- A 9 kg battery pack slides in and out of a steel bay by hand. One of these runs under and beside each of its lower edges.
- Measure sideways from the pack's side face and lengthwise from the middle of the part.
- The pack's underside must ride 6 mm above the bay floor, so that its contacts meet the socket.
- The floor has M4 nuts 18.5 mm in under the pack, at −125, 0 and +125 mm.
- There is 19 mm of room outside the pack's side face. Lengthwise, the bay floor ends 156 mm in front of the middle.
- The pack is 339 mm wide and should have about 0.5 mm of play a side.
- Left and right should be the same piece.
- 160 a year; some grit and oil.

Acetal slides well against the pack's case without grease and doesn't mind oil. At 160 a year it is milled from strip, with no mould to pay for.

The section is an L. A foot 6 mm high sets the riding height, and a wall 8 mm thick and 27 high guides the side, 0.5 mm off the pack. The foot reaches 42 mm across, beyond the nuts. The piece is 310 mm long.

The pack must find its way in without being lifted exactly. Each end of the foot drops by 5 mm over 20, which lifts the pack as it enters, and the inner edge of the wall is chamfered by 2 mm. Both ends have these ramps, so turning the piece round makes the other hand.

Three countersunk M4 holes start from 10 mm spot faces, 1 mm below the sliding surface, so the pack never touches a screw head.

The model, in build123d:

```python
"""Pack guide. x = 0 is the outer face of the wall, 8.5 mm outside the pack's side face; z = 0 lies on the bay floor."""

from build123d import *

CLEAR = {3: 3.4, 4: 4.5, 5: 5.5, 6: 6.6, 8: 9, 10: 11, 12: 13.5}  # ISO 273 clearance holes
SINK = 2.24  # ISO 10642 countersink, times the thread
GUIDE_L = 310
GUIDE_W = 42
GUIDE_H = 27
GUIDE_WALL = 8
GUIDE_FOOT = 6
GUIDE_SCREW_X, GUIDE_SCREW_Y, GUIDE_SCREW_Z = 27, (-125, 0, 125), 5  # the heads lie sunk, clear of the pack
GUIDE_SPOT_D = 10
GUIDE_RAMP = (5, 20)  # up and along, at both ends of the foot: lifts the pack in
ON = (Align.CENTER, Align.CENTER, Align.MIN)
CUT = Mode.SUBTRACT


def disc(d, z0, z1, mode=Mode.ADD):
    with Locations((0, 0, z0)):
        Cylinder(d / 2, z1 - z0, align=ON, mode=mode)


def block(x0, x1, y0, y1, z0, z1, mode=Mode.ADD):
    with Locations(((x0 + x1) / 2, (y0 + y1) / 2, (z0 + z1) / 2)):
        Box(abs(x1 - x0), abs(y1 - y0), abs(z1 - z0), mode=mode)


def at(x, y, z, way=(0, 0, 1), across=None):
    """A place whose z points along way."""
    return Location(Plane((x, y, z), across or ((0, 1, 0) if way[0] else (1, 0, 0)), way))


def drill(places, d, depth):
    """Holes that go in against the z of each place."""
    with Locations(*places):
        disc(d, -depth, 0, CUT)


def countersink(places, d, depth):
    drill(places, CLEAR[d], depth)
    with Locations(*places):
        Cone(CLEAR[d] / 2, SINK * d / 2, (SINK * d - CLEAR[d]) / 2, align=(Align.CENTER, Align.CENTER, Align.MAX), mode=CUT)


with BuildPart() as guide:
    block(0, GUIDE_W, -GUIDE_L / 2, GUIDE_L / 2, 0, GUIDE_FOOT)
    block(0, GUIDE_WALL, -GUIDE_L / 2, GUIDE_L / 2, 0, GUIDE_H)
    chamfer(guide.edges().filter_by(Axis.Z).filter_by_position(Axis.X, GUIDE_WALL - 1, GUIDE_WALL + 1), 2)  # leads the pack in
    with BuildSketch(Plane.YZ.offset(GUIDE_WALL)):
        Polygon((GUIDE_L / 2 - GUIDE_RAMP[1], GUIDE_FOOT), (GUIDE_L / 2, GUIDE_FOOT - GUIDE_RAMP[0]), (GUIDE_L / 2, GUIDE_FOOT), align=None)
        mirror(about=Plane.YZ)
    extrude(amount=GUIDE_W, mode=CUT)
    drill([at(GUIDE_SCREW_X, y, GUIDE_FOOT) for y in GUIDE_SCREW_Y], GUIDE_SPOT_D, GUIDE_FOOT - GUIDE_SCREW_Z)
    countersink([at(GUIDE_SCREW_X, y, GUIDE_SCREW_Z) for y in GUIDE_SCREW_Y], 4, GUIDE_SCREW_Z)

result = guide.part
```
